An adjusting screw, M10 x 1, must stay where the setter leaves it in a vibrating tool holder, yet still turn with a small hex key. A blind hole in its side, 2.8 mm wide, takes a pellet that makes the friction. The hole's flat floor lies 2.9 mm from the screw's axis, and the crests of the surrounding thread lie at 4.46 mm. Water-based coolant at up to 80 bar runs past. Each year 2,000 pellets are needed.

The pellet has to press on the thread for years and survive being dragged along it. Polyurethane rubber is elastic and resists wear, and it is sold as round cord, so a straight cut is the whole process. It must be the polyether kind, since water breaks the polyester kind down over the years.

The cord is 2.5 mm thick. It is loose in the 2.8 mm hole, so a drop of glue on the floor holds it during assembly.

A 3 mm cord would be squeezed by 0.2 mm and hold itself in, but cut 2 mm long it is too big. Rubber keeps its volume, so the squeeze lengthens it to 2 x (3 / 2.8)² = 2.3 mm, and it reaches 5.2 mm from the axis. It has 14.1 mm³, while the hole and the thread's grooves above it have room for only about 11 mm³: the screw would jam, or the thread would shear the pellet's end off.

The 2.5 mm cord, cut 2 mm long, has 9.8 mm³, which fits. It reaches 2.9 + 2 = 4.9 mm, and the thread's crests at 4.46 mm bite about 0.4 mm into its end, which gives the drag. The ends stay square, since either may go in first.

The model, in CadQuery:

```python
"""Friction pellet."""

import cadquery as cq

PELLET_D = 2.5  # loose in its 2.8 hole, which leaves the rubber room to spread
PELLET_L = 2

result = cq.Workplane("XY").circle(PELLET_D / 2).extrude(PELLET_L)
```
